This is the fixed half of a cargo drone's folding arm joint; from its stop face (x = 0, outboard positive) and the arm's axis, the moving half hangs on an 8 mm pin at z = 26, 14 mm wide over its bushes, folds up 110 degrees, and brings two 6 mm dowels, 4 mm proud, at y = ±13, z = -15. An octagonal tube, 38.4 by 42.4 mm inside, ends at x = -60 with an M4 screw 32 mm further in; a latch lever under z = -24 turns on a 14 mm eccentric with an M6 screw at x = -22, y = 0.3, and its catch tooth, 6 by 8 mm, rises 2.5 mm at x = -53 below a 4 mm switch. An 8 mm thick sprung pawl turns on a 4 mm pin at x = -16.5, z = 21.6, a 19 mm cable sleeve passes through, thrust puts 165 N m on the joint outdoors, and 480 are needed yearly.

The moment becomes a push on the pin above and a pull on the latch below, about 3.1 kN each, in a body hollowed for cables. I mill it in one piece from 7075-T6.

A 44 by 48 mm sleeve, 60 mm long, ends in a 45 mm spigot for the tube. On top, two cheeks 8.9 mm thick leave a 14.25 mm slot, so the moving half has 0.25 mm of end play. Blends of 6.2 mm radius join the cheeks to the sleeve.

The cable way opens in a 21 mm round throat with a 3 mm radius at its mouth, so the cables' sleeve isn't cut as the arm folds. The dowel slots are 7 mm high and 6.04 mm wide: the dowels can swing in, yet hold the joint sideways against twist.

Underneath, a 14 mm seat 7 mm deep takes the eccentric at 32 MPa on average. A 10 by 9 mm pocket receives the catch tooth, with the switch's bore right above it.

CAD program (FreeCAD, mm):

```python
"""Hinge fork."""

import math
import FreeCAD as App
import Part
from FreeCAD import Vector

LEAD = 0.5
RUN = 0.04  # play of a running or sliding pin
BOND, GLUE_LINE = 0.2, 0.1  # play of a bonded spigot, and of a bonded face
TIGHT = 0.02  # a hole for a pressed dowel is this much under size
ARM_W, ARM_H, ARM_C = 42, 46, 8
ARM_WALL = 1.8
SPIGOT_L, SPIGOT_SCREW = 45, 32
WAY_W, WAY_H, WAY_R = 33, 27, 8.5  # cable way through every arm fitting
SLEEVE_W = 44
SLEEVE_H = 48
SLEEVE_C = 6
SLEEVE_L = 60
FOLD_PIN = 8
FOLD_SINK = 12
FOLD_Z = 26
KNUCKLE_R = 8
KNUCKLE_ROOM = 8.5
KNUCKLE_L = 29
FORK_W = SLEEVE_W - 2 * SLEEVE_C
FORK_GAP = 14.25
FORK_SLOT_L = 15
FORK_SLOT_R = 3.2
FORK_BLEND = 6.2
THROAT_D = 21
THROAT_Z = 3
THROAT_L = (36, 18)
THROAT_R = 3
KEY_D = 6
KEY_PROUD = 4
KEY_AT = (13, -15)
KEY_SLOT = 7
LATCH_PIVOT = -22
ECCENTRIC = 0.3
ECCENTRIC_D = 14
ECCENTRIC_SINK = 7
ROCKER_T = 8
ROCKER_PLAY = 0.3
CATCH_TOOTH = (28, 34)
CATCH_POCKET = (10, 9, 3, 1.6)
PAWL_PIVOT, PAWL_PIN, PAWL_GRIP, PAWL_SINK, PAWL_SPRING, PAWL_SLOT_L = (-16.5, -4.4), 4, 24, 7, -25, 41
SPRING_SEAT = (5.5, 1.5)
SWITCH_D = 4

X, Y, Z = Vector(1, 0, 0), Vector(0, 1, 0), Vector(0, 0, 1)


def prism(points, length):
    """A polygon of (y, z), extruded along x from x = 0."""
    corners = [Vector(0, y, z) for y, z in points]
    return Part.Face(Part.makePolygon(corners + corners[:1])).extrude(X * length)


def octagon_points(width, height, corner):
    half = [(width / 2 - corner, -height / 2), (width / 2, corner - height / 2), (width / 2, height / 2 - corner), (width / 2 - corner, height / 2)]
    return half + [(-x, -y) for x, y in half]


def arm_points(inset=0):
    return octagon_points(ARM_W - 2 * inset, ARM_H - 2 * inset, ARM_C - 2 * inset * math.tan(math.radians(22.5)))


def rounded_box(length, width, height, corner, radius, axis):
    """A box whose edges along the axis are rounded."""
    box = Part.makeBox(length, width, height, corner)
    edges = [e for e in box.Edges if abs((e.Vertexes[1].Point - e.Vertexes[0].Point).dot(axis)) > 0.01]
    return box.makeFillet(radius, edges)


def bore(diameter, depth, mouth, direction=Vector(0, 0, -1)):
    """A flat-bottomed hole from its mouth."""
    return Part.makeCylinder(diameter / 2, depth, mouth, direction)


def spigot():
    """The end of a fitting that is bonded into an arm tube; it runs along x from its shoulder."""
    plug = prism(arm_points(ARM_WALL + BOND / 2), SPIGOT_L)
    plug = plug.makeChamfer(LEAD, [e for e in plug.Edges if e.CenterOfMass.x > SPIGOT_L - 0.01])
    return plug.cut(bore(4, ARM_H, Vector(SPIGOT_SCREW, 0, ARM_H / 2)))


def cable_way(start, end):
    return rounded_box(end - start, WAY_W, WAY_H, Vector(start, -WAY_W / 2, -WAY_H / 2), WAY_R, X)


def throat(length):
    """The round end of the cable way, from a stop face along x."""
    r = THROAT_D / 2
    mouth = r + THROAT_R
    bend = THROAT_R * math.sqrt(0.5)

    def at(x, radius):
        return Vector(x, 0, THROAT_Z + radius)

    wire = Part.Wire([
        Part.makePolygon([at(0, mouth), at(-1, mouth), at(-1, 0), at(length, 0), at(length, r), at(THROAT_R, r)]),
        Part.Arc(at(THROAT_R, r), at(THROAT_R - bend, mouth - bend), at(0, mouth)).toShape(),
    ])
    return Part.Face(wire).revolve(at(0, 0), X, 360)


def key_slot(y, z):
    r = (KEY_D + RUN) / 2
    c = KEY_SLOT / 2 - r
    a, b = Vector(0, y - r, z - c), Vector(0, y - r, z + c)
    d, e = Vector(0, y + r, z + c), Vector(0, y + r, z - c)
    wire = Part.Wire([
        Part.LineSegment(a, b).toShape(),
        Part.Arc(b, Vector(0, y, z + c + r), d).toShape(),
        Part.LineSegment(d, e).toShape(),
        Part.Arc(e, Vector(0, y, z - c - r), a).toShape(),
    ])
    return Part.Face(wire).extrude(X * (-KEY_PROUD - LEAD))


SLEEVE = octagon_points(SLEEVE_W, SLEEVE_H, SLEEVE_C)
SLOT_FLOOR, CATCH_X = FOLD_Z - KNUCKLE_ROOM, LATCH_PIVOT - sum(CATCH_TOOTH) / 2
LATCH_THREAD = SLEEVE_H / 2 + THROAT_Z - THROAT_D / 4  # through, into the throat


def fork_knuckle(width):
    """Seen from the side."""
    def nose(angle):
        a = math.radians(angle)
        return Vector(KNUCKLE_R * math.cos(a), -width / 2, FOLD_Z + KNUCKLE_R * math.sin(a))

    start, end = nose(-90), nose(110)
    wire = Part.Wire([
        Part.Arc(start, nose(10), end).toShape(),
        Part.makePolygon([end, Vector(-KNUCKLE_L, -width / 2, SLEEVE_H / 2), Vector(-KNUCKLE_L, -width / 2, FOLD_Z - KNUCKLE_R), start]),
    ])
    return Part.Face(wire).extrude(Y * width)


def make_hinge_fork():
    """The inboard half of the folding joint; its stop face is x = 0."""
    feet = [(side * FORK_W / 2, SLEEVE_H / 2) for side in (1, -1)]
    blends = prism(SLEEVE[:4] + [(y, SLEEVE_H) for y, z in feet] + SLEEVE[4:], -KNUCKLE_L)
    blends = blends.makeFillet(FORK_BLEND, [
        e for e in blends.Edges
        if any(abs(e.CenterOfMass.y - y) < 0.01 and abs(e.CenterOfMass.z - z) < 0.01 for y, z in feet)
    ])
    blends = blends.common(fork_knuckle(2 * SLEEVE_W))

    fork = prism(SLEEVE, -SLEEVE_L)
    plug = spigot().rotated(Vector(0, 0, 0), Z, 180).translated(Vector(-SLEEVE_L, 0, 0))
    fork = fork.multiFuse([plug, fork_knuckle(FORK_W), blends]).removeSplitter()

    slots = [
        rounded_box(2 * length, width, SLEEVE_H, Vector(-length, -width / 2, SLOT_FLOOR), FORK_SLOT_R, Z)
        for length, width in ((FORK_SLOT_L, FORK_GAP), (PAWL_SLOT_L, ROCKER_T + ROCKER_PLAY))
    ]
    fork = fork.cut(slots[0].fuse(slots[1]).removeSplitter())
    fork = fork.cut(bore(*SPRING_SEAT, Vector(PAWL_SPRING, 0, SLOT_FLOOR)))

    fork = fork.cut(Part.makeCylinder((FOLD_PIN - TIGHT) / 2, 2 * SLEEVE_W, Vector(0, -SLEEVE_W, FOLD_Z), Y))
    tip = -FORK_W / 2 + LEAD + FOLD_PIN / 2
    fork = fork.cut(Part.makeCone(0, FOLD_SINK / 2, FOLD_SINK / 2, Vector(0, tip, FOLD_Z), -Y))
    fork = fork.cut(bore(FOLD_SINK, SLEEVE_C, Vector(0, tip - FOLD_SINK / 2, FOLD_Z), -Y))

    pawl_x, pawl_z = PAWL_PIVOT[0], FOLD_Z + PAWL_PIVOT[1]
    fork = fork.cut(bore(PAWL_PIN - TIGHT, PAWL_GRIP, Vector(pawl_x, -PAWL_GRIP / 2, pawl_z), Y))
    for side in (1, -1):
        fork = fork.cut(bore(PAWL_SINK, SLEEVE_W, Vector(pawl_x, side * PAWL_GRIP / 2, pawl_z), Y * side))

    fork = fork.cut([
        cable_way(-SLEEVE_L - SPIGOT_L, -THROAT_L[0]),
        throat(THROAT_L[0]).rotated(Vector(0, 0, 0), Z, 180),
    ])
    for side in (1, -1):
        fork = fork.cut(key_slot(side * KEY_AT[0], KEY_AT[1]))

    latch = Vector(LATCH_PIVOT, ECCENTRIC, -SLEEVE_H / 2)
    fork = fork.cut(bore(ECCENTRIC_D, ECCENTRIC_SINK, latch, Z))
    fork = fork.cut(bore(6, LATCH_THREAD, latch, Z))

    length, width, depth, radius = CATCH_POCKET
    fork = fork.cut(rounded_box(length, width, depth, Vector(CATCH_X - length / 2, -width / 2, -SLEEVE_H / 2), radius, Z))
    return fork.cut(bore(SWITCH_D + GLUE_LINE, SLEEVE_H, Vector(CATCH_X, 0, 0)))


result = make_hinge_fork()
Part.show(result)
```
